If the hull of this small survey boat floods, buoyancy along both sides must, together with foam at bow and stern, keep it up and level. Design the block for one side; the same block should serve both.

Datum: x aft from the bow, y out from the centreline, z up from the deck's top.

- At least 2.5 L a side, for good when submerged.
- Hull side: inner face at y = 158.5. Deck underside at z = -1.5, joined to the side by a 4.5 mm inner radius.
- Bottom: inner face at z = -108.5, rising at 12 degrees from about x = 690 aft.
- Bulkheads at x = 283.5 and 826.
- Floor: top at z = -98.5, out to y = 95. Equipment on it reaches y = 92.
- It goes in after painting, through a deck opening from x = 298 to 812 and 132 mm to each side.
- Load: its own lift, under 30 N. 20 a year.

Sealed air tanks would lose their lift at the first leak, so the block is solid closed-cell foam. Routing it from board needs no tool, which suits 20 a year.

The deck opening sets the length. At 484 mm the block passes its 514 mm. It then moves outward under the deck and aft, to lie from x = 338 to 822.

It is 65 mm wide, so its inner face stands at y = 93.5, 1.5 mm clear of the equipment. Its top lies at z = -6, below the deck's bend, so the upper edge can stay square. Its underside is 1 mm above the floor.

Only the aft lower edge needs shaping. It is cut to the rise of the bottom, with 3 mm of clearance for water to drain. That leaves 2.8 L. With both side faces flat and parallel, the same block fits either side and has a broad face for glue.

The part in FreeCAD (millimetres):

```python
"""Side foam, drawn lying on its side: x is as in the brief, y is the height from the deck's top, and the width runs along z from 0."""

import FreeCAD as App
import Part
from FreeCAD import Vector
from math import radians, tan

SHEET = 1.5
LENGTH = 1000
DEPTH = 110
DECK_EDGE_R = 6
TRANSOM_DEPTH, STERN_RAKE = 45, 12
STERN_KNUCKLE = LENGTH - (DEPTH - TRANSOM_DEPTH) / tan(radians(STERN_RAKE))
BILGE = -DEPTH + SHEET
SIDE_FOAM_W = 65
SIDE_FOAM_X = (338, 822)
FLOOR_H = 10
FLOOR_TOP = BILGE + FLOOR_H


def foam_block(start, end, top, bottom, width):
    """Closed-cell flotation, cut to clear the bottom"""
    stern = radians(STERN_RAKE)
    inset = SHEET + 3
    aft = (STERN_KNUCKLE - inset * tan(stern / 2), -DEPTH + inset)
    # The raked stern bottom cuts off the block's lower aft corner
    rake_start = aft[0] + (bottom - aft[1]) / tan(stern)
    rake_end = aft[1] + (end - aft[0]) * tan(stern)
    profile = Part.makePolygon([
        Vector(start, bottom, 0),
        Vector(rake_start, bottom, 0),
        Vector(end, rake_end, 0),
        Vector(end, top, 0),
        Vector(start, top, 0),
        Vector(start, bottom, 0),
    ])
    return Part.Face(profile).extrude(Vector(0, 0, width))


result = foam_block(*SIDE_FOAM_X, -DECK_EDGE_R, FLOOR_TOP + 1, SIDE_FOAM_W)
Part.show(result)
```
